This is the side plate of a welded cradle that tilts about a pin; the gear sector that tilts it bolts to its outer face. Datum: the pivot, x along the plate, z up.

- A 70 mm round boss passes through at 0, 0 and is welded in.
- Inside, a 16 mm bed is welded on with its top at z = 52, and end plates reach down to z = -70. The bed runs from x = -220 to 220, and the end plates lie flush with its ends.
- The 19 mm sector has holes for M10 x 30 screws at x = ±180, z = 18; ±180, -50; and ±70, -50, and for 10 mm dowels at ±130, -16. The dowels locate it.

If the motor stalls, the sector passes 6,200 Nm and the tooth force behind it, 19 kN. The pin carries up to 9 kN in work and about 16 kN at stall, 97 mm outside the plate. Indoors; 200 a year.

The bed and end plates fix the outline: a rectangle 440 x 122 mm, from z = -70 to 52, that closes the box on this side. It is laser cut from 12.7 mm S235, with a 70.4 mm hole so that the boss slips in before welding.

The sector's M10 x 30 screws stand out 11 mm behind it, which the plate takes as a through thread.

At stall the six screws grip first: about 25 kN x 0.15 each, at radii that add up to 0.91 m, gives 3.4 kNm. The remaining 2.8 kNm puts 10.7 kN on each dowel; with half the tooth force that is 20 kN at worst, or about 170 MPa over the 12 mm that the dowel reaches into the plate.

The dowel holes are 9.98 mm, a press fit. They and the threads are made after welding, with the sector as the jig, so that distortion cannot move them. The bolted sector also stiffens the plate where the pin's load bends it. At stall that is 16 kN x 97 mm, or 1.55 kNm. The end plates, 430 mm apart, hold the plate's ends against it with 3.6 kN each. That puts 3.6 kN x 180 mm, or 0.65 kNm, on the 122 x 12.7 mm section at each edge of the boss: about 200 MPa, below the 235 MPa yield of S235 even before the bed and the sector take their part.

The model, in build123d:

```python
"""Cradle far side, drawn flat about the pivot: x along the plate, y up (the brief's z), and the outer face, which takes the sector, on z = 0."""

from build123d import *

CUT = Mode.SUBTRACT
X, Y, Z = (1, 0, 0), (0, 1, 0), (0, 0, 1)
DOWEL_SEAT = 9.98
PIVOT_Z = 648
CRADLE_X = 220
CRADLE_LOW = 578
CRADLE_TOP = 700
CRADLE_T = 12.7
BOSS_D = 70
SECTOR_SCREWS = [(s * x, z) for s in (-1, 1) for x, z in ((180, 18), (180, -50), (70, -50))]
SECTOR_DOWELS = [(-130, -16), (130, -16)]  # these alone locate the sector


def barrel(d, a, b, places=((0, 0),), axis="z", mode=Mode.ADD, to_d=None):
    """Cylinders (cones, with to_d) from a to b along an axis; places are the other two coordinates."""
    way = Vector({"x": X, "y": Y, "z": Z}[axis]) * (1 if b > a else -1)
    starts = [Plane({"x": (a, u, v), "y": (u, a, v), "z": (u, v, a)}[axis], z_dir=way) for u, v in places]
    add([Solid.make_cone(d / 2, to_d / 2, abs(b - a), p) if to_d else Solid.make_cylinder(d / 2, abs(b - a), p) for p in starts], mode=mode)


def bore(d, a, b, places=((0, 0),), axis="z"):
    barrel(d, a, b, places, axis, CUT)


def holes(d, places):
    with Locations(*places):
        Circle(d / 2, mode=CUT)


def cradle_side_outline():
    with BuildSketch() as side:
        with Locations((0, CRADLE_LOW - PIVOT_Z)):
            Rectangle(2 * CRADLE_X, CRADLE_TOP - CRADLE_LOW, align=(Align.CENTER, Align.MIN))
        holes(BOSS_D + 0.4, [(0, 0)])
    return side.sketch


with BuildPart() as side:
    extrude(cradle_side_outline(), CRADLE_T)
    bore(10, 0, CRADLE_T, SECTOR_SCREWS)
    bore(DOWEL_SEAT, 0, CRADLE_T, SECTOR_DOWELS)

result = side.part
```
